A small indoor transport robot drives each wheel by a toothed belt in an open-fronted case. A cover with the axle's bearing closes the lower part. This part closes the rest, so that fingers and parcel scraps stay out.

Datum: the axle's centre, Y up, Z = 0 on the case's front face.

- The case is 62 wide, with its top at Y 85 and upper corners of radius 5.5. Its walls are 2.6 thick.
- The bearing cover's upper edge is at Y 44.
- Two M4 threads are ready in the case at X ±25.5, Y 79.5.
- Pulley and shaft end at least 7 behind the front face.
- It goes on last, after the belt is tensioned, and comes off for belt service without disturbing the bearing cover.
- It carries no working load.
- 8,000 a year.

The opening is flat and no moving part behind it comes nearer than 7 mm, so a flat plate is enough. I cut it by laser from 1.5 mm aluminium 5052-H32. It needs no bend and no plating, only deburring, and weighs about 10 g.

The plate follows the case: 62 mm wide, flush with the top, with the same 5.5 mm corners. It lies on the rims of the side walls. The lower edge stops at Y 44.5, which leaves 0.5 mm to the bearing cover. The two can't foul, and the guard comes off alone.

Two 4.5 mm holes at X ±25.5 take the M4 screws with 0.25 mm of play all round.

CAD program (FreeCAD, mm):

```python
"""Belt guard. It shuts the case above the cover, once the belt is fitted and tensioned"""

import FreeCAD as App
import Part
from FreeCAD import Vector

CASE_W = 62
CASE_Y = (-29.5, 85)
COVER_TOP = 44
COVER_SCREWS = [(s * 25.5, y) for s in (-1, 1) for y in (-24, 36)]
GUARD_T = 1.5
GUARD_SCREWS = [(x, CASE_Y[1] - 5.5) for x, _ in COVER_SCREWS[::2]]

part = Part.makeBox(CASE_W, CASE_Y[1] - COVER_TOP - 0.5, GUARD_T,
                    Vector(-CASE_W / 2, COVER_TOP + 0.5, 0))
corners = [e for e in part.Edges
           if abs(e.CenterOfMass.y - CASE_Y[1]) < 1e-4
           and abs(e.CenterOfMass.z - GUARD_T / 2) < 1e-4]
part = part.makeFillet(5.5, corners)
for x, y in GUARD_SCREWS:
    part = part.cut(Part.makeCylinder(2.25, GUARD_T + 2, Vector(x, y, -1)))

result = part
Part.show(result)
```
